Each driven wheel of a skid-steered robot runs on an axle in two rubber-sealed 6001 bearings (12 x 28 x 8), and this part holds them on the chassis wall. Measured outward from the wall's outer face, the bearings occupy 18 to 26 mm and 40 to 48 mm, kept in by a 28 mm bore circlip. The wall is 8 mm thick, with a 25 mm bore that a gearhead's pilot fills for 2.5 mm from inside, and four M4 threads on a 48 mm circle. A 20 mm coupling turns inside, up to 17 mm out. The wheel's rim has a 78 mm bore and its hub begins at 56 mm. The tyre brings 85 N upward and 68 N sideways, 57.5 mm out and 76 mm below the axis. Expect mud and splashes. Twenty are needed a year.

Both bearings must share one axis, and that axis must line up with the gearhead. I turn the housing from aluminium 6061-T6 bar and bore both seats as one 28 mm H7 bore from the outer end. A 4.5 mm spigot centres it in the same wall bore as the gearhead's pilot; together they fill 7 of the 8 mm, so they never touch.

The inner bearing stops on a shoulder relieved to 24 mm, which touches only its outer ring. Behind it a 21 mm bore clears the coupling by 0.5 mm all round. At nominal sizes the circlip in its groove leaves up to 0.25 mm of end play; each bearing may be 0.12 mm narrower, which can bring it to about 0.5 mm.

The 38 mm body has 5 mm walls and ends at 52 mm, inside the rim. The 58 mm flange, 4 mm thick, leaves room for the screw heads outside the body. The tyre's loads tip it with about 10 N m; with the 68 N pulling outward as well, that is roughly 130 N on each of two screws. It is anodised, with the fits masked. Against mud and splashes, the bearings have their own seals and the flange seats on a film of sealant.

CAD program (CadQuery, mm):

```python
"""Bearing housing. z = 0 is the wall's outer face, and z runs outward.

TUB_Y, HUB_Y, BEARING_IN, BEARING_OUT and HOUSING_END count from the robot's middle plane, 150 mm inside that face.
"""

import cadquery as cq

TUB_Y = 150
MOTOR_PILOT = 25
SLIP = 0.04  # off a shaft that slides into a reamed or bored hole
FLANGE_D, FLANGE_T, FLANGE_PCD, SPIGOT_L = 58, 4, 48, 4.5
HOUSING_D, HOUSING_BORE, HOUSING_RELIEF, HOUSING_END = 38, 21, 24, 202
BEARING = (12, 28, 8, 17.1)  # 6001: bore, outside, width, inner ring
BEARING_IN, BEARING_OUT = 168, 190
CLIP = (29.4, 1.2, 1.3, 2.9, 4.8)  # DIN 472 28: groove, thickness, groove's width, ring's width, lug
END_PLAY = 0.15
HUB_Y = BEARING_OUT + BEARING[2]
CLEAR = {3: 3.4, 4: 4.5, 5: 5.5}


def half_section(points):
    """The section of a turned piece, as (radius, z)."""
    return cq.Workplane("XZ").polyline(points).close()


def housing_line(z0, spigot, flange, body, end):
    """The outside of a flanged bearing housing, from the spigot's end to the mouth; the flange seats on z = 0."""
    s, f, b = (spigot - SLIP) / 2, flange / 2, body / 2
    return [(s - 0.5, z0), (s, z0 + 0.5), (s, 0), (f - 0.3, 0), (f, 0.3), (f, FLANGE_T - 0.3), (f - 0.3, FLANGE_T), (b, FLANGE_T), (b, end - 0.5), (b - 0.5, end)]


def seat_line(end, bearing, shoulder, relief, through):
    """The bore of a bearing housing, from its mouth inward; the shoulder touches the outer ring only."""
    r = bearing[1] / 2
    return [(r + 0.5, end), (r, end - 0.5), (r, shoulder), (relief / 2, shoulder), (relief / 2, shoulder - 1), (through / 2, shoulder - 1)]


HOUSING_OUTSIDE = housing_line(-SPIGOT_L, MOTOR_PILOT, FLANGE_D, HOUSING_D, HOUSING_END - TUB_Y)
HOUSING_INSIDE = seat_line(HOUSING_END - TUB_Y, BEARING, BEARING_IN - TUB_Y, HOUSING_RELIEF, HOUSING_BORE)
HOUSING_GROOVE = HUB_Y + END_PLAY - TUB_Y

groove = cq.Workplane("XY", origin=(0, 0, HOUSING_GROOVE)).circle(CLIP[0] / 2).extrude(CLIP[2])

housing = (
    half_section(HOUSING_OUTSIDE + HOUSING_INSIDE + [(HOUSING_BORE / 2, -SPIGOT_L)])
    .revolve(360, (0, 0, 0), (0, 1, 0))
    .cut(groove)
    .copyWorkplane(cq.Workplane("XY", origin=(0, 0, FLANGE_T)))
    .polarArray(FLANGE_PCD / 2, 45, 360, 4)
    .hole(CLEAR[4], FLANGE_T)
)

result = housing
```
